At a robot's right shoulder a painted outer cover has a round opening, 136 mm across, for the arm. This part closes the opening's floor and holds the cover to the frame. The datum is the shoulder's lateral axis, with distances counted outward from the robot's centre plane. The frame's plate has its outer face at 67 mm and is 11 mm thick. Its three 3.4 mm holes lie 44 mm behind the axis and 26 above, 44 behind and 30 below, and 36 ahead and 32 below; screws come from inside. A fixed drive, 76 mm across, passes through the middle. The opening's floor belongs at 130 mm, and the moving arm begins at 144. Somebody may push the cover with 100 N. Indoor use; 100 pieces a year.

One printed piece can be floor, rim and standoffs together, so I choose PA12 powder, printed lying flat and painted.

The floor is a ring, 2.5 mm thick. Its 80 mm hole clears the drive by 2 mm all round. Outside it measures 135.8 mm, a bonding fit in the 136 mm opening. A powder print of this width may stray by 0.4 mm, more than that play, so the rim is sanded until it slips into its cover, and its outside stays unpainted for the adhesive. A rim 7 mm high gives the adhesive its area, and still ends 7 mm short of the moving arm.

Three posts of 9 mm diameter reach 63 mm back to the frame's plate. Each has a 2.3 mm pilot hole, 12 mm deep, for a 2.9 mm tapping screw from inside, so no screw shows in the socket. If 100 N pushes the cover sideways, each post takes 33 N. One screw doesn't hold a foot stiffly, so I count on the floor's end alone: a post that stood free would bend with 33 x 63 = 2.1 N m, which is about 29 MPa. Nylon of some 45 MPa bears that, but with a modulus of 1700 MPa it could sway by up to 33 x 63³ / (3 x 1700 x 322) = 5 mm, and the floor strikes the drive after 2 mm.

So posts alone are too slender, and so is the floor at their roots: with half the moment on each side of a post, over a strip 28 mm wide, it would bear about 36 MPa at a sharp corner. Thicker posts don't cure this. At 14 mm they would sway by only 0.9 mm, but even a 5 mm floor, some 100 mm round from post to post, would tilt under them by 1040 x 100 / (6 x 1700 x 292) = 0.035, which adds 2.2 mm over their length.

A round wall therefore joins the three posts, from the floor to 2 mm short of the frame's plate. Below the axis the frame's spine stands 1 mm further out than the plate, and the wall clears it by 1 mm; only the posts' feet touch the plate. At 3 mm thick and 102 mm across it clears the drive by 10 mm, and such a tube bends by less than 0.1 mm. The push then only tips it, with 100 x 63 = 6.3 N m. Each post stands at least 45 mm from the line through the other two, so a screw is pulled with 140 N at most, which it bears in nylon. The floor, now held all round, can stay 2.5 mm thick.

The part in FreeCAD (millimetres):

```python
"""Right socket liner. The black floor of the arm's socket; it is bonded into the shoulder cover, and carries it.

Drawn in the robot's own axes: x forward, y to its left, z up from the ground. The shoulder's axis runs along y at x = -44, z = 1257, and outward is -y.
"""

import FreeCAD as App
import Part
from FreeCAD import Vector

Y = Vector(0, 1, 0)
SHOULDER = Vector(-44, 197, 1257)
WALL = 2.5
TAPPING_PILOT, POST = 2.3, 9  # for a 2.9 screw in nylon; a cover's screw post
SHOULDER_DRIVE_LENGTH = 79


def rods(points, way, d, length):
    return [Part.makeCylinder(d / 2, length, p, way) for p in points]


def ring(inner, outer, start, end):
    """A tube about the shoulder's axis, from start to end outward of the socket's floor."""
    base = axis - Y * start
    tube = Part.makeCylinder(outer, end - start, base, -Y)
    return tube.cut(Part.makeCylinder(inner, end - start, base, -Y))


SHOULDER_NECK = 51  # from the first shoulder drive's face to the second one's axis
SIDE_PLATE_OUTER = SHOULDER.y - SHOULDER_NECK - SHOULDER_DRIVE_LENGTH
LINER_POSTS = [(-44, 26), (-44, -30), (36, -32)]  # x and z from the shoulder's axis
SOCKET_D, SOCKET_FLOOR = 136, 130
# radii of the wall that joins the posts; its gap to the plate clears the spine, which stands out by 1
LINER_WALL_INNER, LINER_WALL_OUTER, LINER_WALL_GAP = 48, 51, 2

axis = Vector(SHOULDER.x, -SOCKET_FLOOR, SHOULDER.z)
posts = [Vector(SHOULDER.x + x, -SIDE_PLATE_OUTER, SHOULDER.z + z) for x, z in LINER_POSTS]

# the floor, with a rim around it
floor = ring(40, SOCKET_D / 2 - 0.1, 0, 7)
floor = floor.cut(Part.makeCylinder(SOCKET_D / 2 - 2, 7 - WALL, axis - Y * WALL, -Y))

end = SIDE_PLATE_OUTER + LINER_WALL_GAP - SOCKET_FLOOR
wall = ring(LINER_WALL_INNER, LINER_WALL_OUTER, end, 0)

part = floor.multiFuse([wall] + rods(posts, -Y, POST, SOCKET_FLOOR - SIDE_PLATE_OUTER)).removeSplitter()
for hole in rods(posts, -Y, TAPPING_PILOT, 12):
    part = part.cut(hole)

result = part.removeSplitter()
Part.show(result)
```
